Two camera pods on a robot's head are oval aluminium tubes, open at the back. Each needs a removable closure for access to the camera.

- The tube is 96 mm wide and 112 mm high, with fully round ends and a 2.5 mm wall.
- Four M3 threads, 9 mm deep, lie 27 mm to each side of the middle and 35 mm above and below it.
- A 1 mm rubber gasket between tube and closure is to be squeezed evenly to 0.8 mm.
- A sun shield covers the pod's top and sides, 2 mm off the sides, and ends 10 mm behind the tube. The closure should not stick out of it.
- Rain from any side, as the pods tilt; frequent wiping by hand.
- 300 a year, as both pods take the same one.

A flat plate in the tube's own outline covers the wall and clears the shield's sides. I mill it from 6061 plate, 6 mm thick. On the 0.8 mm gasket it ends 6.8 mm behind the tube, inside the shield.

Thickness is there for the gasket. The screws are 54 and 70 mm apart, and between them the plate has to press the rubber without bowing. Bending stiffness goes with the cube of thickness, so 6 mm is eight times as stiff as 3 mm.

The screws are countersunk, which leaves nothing for a cloth to catch on. Their sinks are 1.7 mm deep, with over 4 mm of metal below.

A 3 mm chamfer runs round the outer edge. Each screw is 9.8 mm from that edge, so about 3.5 mm of flat face remains between its head and the chamfer. It is powder coated white.

The part in build123d (millimetres):

```python
"""Pod cap, lying on its gasket face: x across the pod, y along its height, z away from the tube."""

from collections import namedtuple
from build123d import *

Z = Vector(0, 0, 1)
SIDES = (1, -1)  # both ways from the middle
PITCH = {1.6: 0.35, 2: 0.4, 3: 0.5, 4: 0.7, 5: 0.8, 6: 1, 8: 1.25, 10: 1.5, 12: 1.75}
CLEAR = {1.6: 1.8, 2: 2.4, 3: 3.4, 4: 4.5, 5: 5.5, 6: 6.6, 8: 9, 10: 11, 12: 12.5}
SINK = {3: 6.72, 4: 8.96, 5: 11.2}  # ISO 10642 heads
POD_W = 96
POD_H = 112
POD_CAP_T = 6
Bore = namedtuple("Bore", "at along d depth tap sink")


def plain(spots, along, d, depth, sink=0):
    """Drilled holes that start at the spots."""
    return [Bore(Vector(at), Vector(along), d, depth, 0, sink) for at in spots]


def facing(at, way, x_dir=None):
    """A place whose z axis points that way."""
    return Plane(origin=at, x_dir=x_dir, z_dir=way).location


def drill(holes):
    """Cuts the holes in the part being built; a thread is plain, at its major diameter."""
    tools = []
    for h in holes:
        core = (h.d - PITCH[h.d] if h.tap else h.d) / 2
        mouth = [(h.d / 2, -1), (h.d / 2, h.tap), (core, h.tap)] if h.tap else [(h.sink / 2, -1), (h.sink / 2, 0), (core, h.sink / 2 - core)] if h.sink else [(core, -1)]
        outline = Wire.make_polygon([(r, 0, z) for r, z in [(0, -1), *mouth, (core, h.depth), (0, h.depth + 0.6 * core)]])
        tools.append(facing(h.at, h.along) * Solid.revolve(Face(outline), 360, Axis.Z))
    add(tools, mode=Mode.SUBTRACT)


def oblong(length, width, radius=0, spots=((0, 0),), plane=Plane.XY):
    """Rectangles at the spots, with round corners or fully round ends."""
    with BuildSketch(plane) as sketch:
        with Locations(*[tuple(s)[:2] for s in spots]):
            if 2 * radius >= min(length, width):
                SlotOverall(max(length, width), min(length, width), rotation=0 if length > width else 90)
            elif radius:
                RectangleRounded(length, width, radius)
            else:
                Rectangle(length, width)
    return sketch.sketch


def level(z):
    return Plane.XY.offset(z)


POD_ARC = (POD_H - POD_W) / 2
POD_SCREWS = [(s * 27, t * (POD_ARC + 27)) for s in SIDES for t in SIDES]
POD_CAP_HOLES = plain([(*p, POD_CAP_T) for p in POD_SCREWS], -Z, CLEAR[3], POD_CAP_T + 1, SINK[3])
POD_CAP_EDGE = 3


def pod_oval(inset=0, z=0):
    return oblong(POD_W - 2 * inset, POD_H - 2 * inset, POD_W, plane=level(z))


with BuildPart() as cap:
    extrude(pod_oval(), POD_CAP_T)
    chamfer(cap.edges().group_by(Axis.Z)[-1], POD_CAP_EDGE)
    drill(POD_CAP_HOLES)

result = cap.part
```
